A stack of cold panels in a cryopump hangs on one copper block at 10 to 20 K. This panel bolts to the block and carries three more, whose heat all flows through it. Datum: the block's lower face, z = 0, up being away from the inlet.

- Block: 44 mm across and 7 mm high, with four M3 threads on a 36.5 mm circle at 45° to the axes. A 0.2 mm indium foil lies under it.
- Next panel: its sleeve plugs in from above, outside radius 25.40 at z = 4.3 and 26.03 at z = 20.8. Its skirt starts at z = 37 and climbs at 27° to radius 62.
- Below: a flat-bottomed cover, bolted up by the same screws, with its rim at radius 45, z = 9.
- The upper side takes a 2 mm charcoal layer, hidden from the inlet.
- The rim lies between its neighbours' rims.
- Vacuum, warmed to 70 °C at intervals.
- 400 a year.

Five panels' heat, the cover's included, runs through this one, so it is OFHC copper, 0.6 mm thick, spun and nickel-plated.

It is a cup with a wide brim. The closed floor lies flat under the block, with four 3.4 mm screw holes, so nearly the whole 44 mm face conducts. The sleeve is 21 mm high and starts at radius 25.3, which clears the block by 3.3 mm.

The sleeve has the same 2.2° taper as the one that plugs into it. Between the bends they run parallel for 14 mm with about 0.03 mm between them, a gap that solder fills. The lap covers some 2,300 mm², so it adds little resistance.

From the sleeve's top the brim climbs at 27°, parallel to the next panel's, and ends at radius 54, about midway between rims at 45 and 62. Its upper side faces away from the inlet and holds the charcoal. The lower bend has a 1.5 mm inside radius, the upper one 0.9 mm.

The part in CadQuery (millimetres):

```python
"""Cone A. Here z = 0 is the upper face of its floor, 0.2 mm (the indium foil) below the block's lower face."""

from math import cos, radians, sin, tan
import cadquery as cq

CLEAR = {3: 3.4, 4: 4.5, 6: 6.6}
STATION2_PCD = 36.5
PANEL_T = 0.6
PANEL_R = 1.5
SLEEVE_R, SLEEVE_TAPER, CONE_PITCH, FIRST_SLEEVE, SKIRT_SLOPE = 24.8, 2.2, 16.5, 21, 27
CONE_R = 54
SKIRT_R = SLEEVE_R + 2 * CONE_PITCH * tan(radians(SLEEVE_TAPER))


def skirt_rise(r):
    return (r - SKIRT_R) * tan(radians(SKIRT_SLOPE))


def outside(point, before, after):
    """Sheet's outer corner at a mandrel point, from the line's headings before and after it."""
    middle, half = radians((before + after) / 2), radians((after - before) / 2)
    reach = PANEL_T / cos(half)
    return point[0] + reach * sin(middle), point[1] - reach * cos(middle)


line = [
    (0, 0),
    (SKIRT_R - FIRST_SLEEVE * tan(radians(SLEEVE_TAPER)), 0),
    (SKIRT_R, FIRST_SLEEVE),
    (CONE_R, FIRST_SLEEVE + skirt_rise(CONE_R)),
]
sleeve_heading = 90 - SLEEVE_TAPER
outer = [
    outside(line[0], 0, 0),
    outside(line[1], 0, sleeve_heading),
    outside(line[2], sleeve_heading, SKIRT_SLOPE),
    outside(line[3], SKIRT_SLOPE, SKIRT_SLOPE),
]

# Both bends keep an inner and an outer radius about the same centre
section = cq.Sketch().polygon(line + outer[::-1] + line[:1])
for corner, radius in (
    (line[1], PANEL_R),
    (outer[1], PANEL_R + PANEL_T),
    (line[2], PANEL_R),
    (outer[2], PANEL_R - PANEL_T),
):
    section = (
        section.reset()
        .vertices(cq.selectors.NearestToPointSelector((corner[0], corner[1], 0)))
        .fillet(radius)
    )
section = section.reset()

cone = cq.Workplane("XZ").placeSketch(section).revolve(360, (0, 0, 0), (0, 1, 0))

bolt_holes = (
    cq.Workplane("XY")
    .polarArray(STATION2_PCD / 2, 45, 360, 4)
    .circle(CLEAR[3] / 2)
    .extrude(-PANEL_T)
)

result = cone.cut(bolt_holes)
```
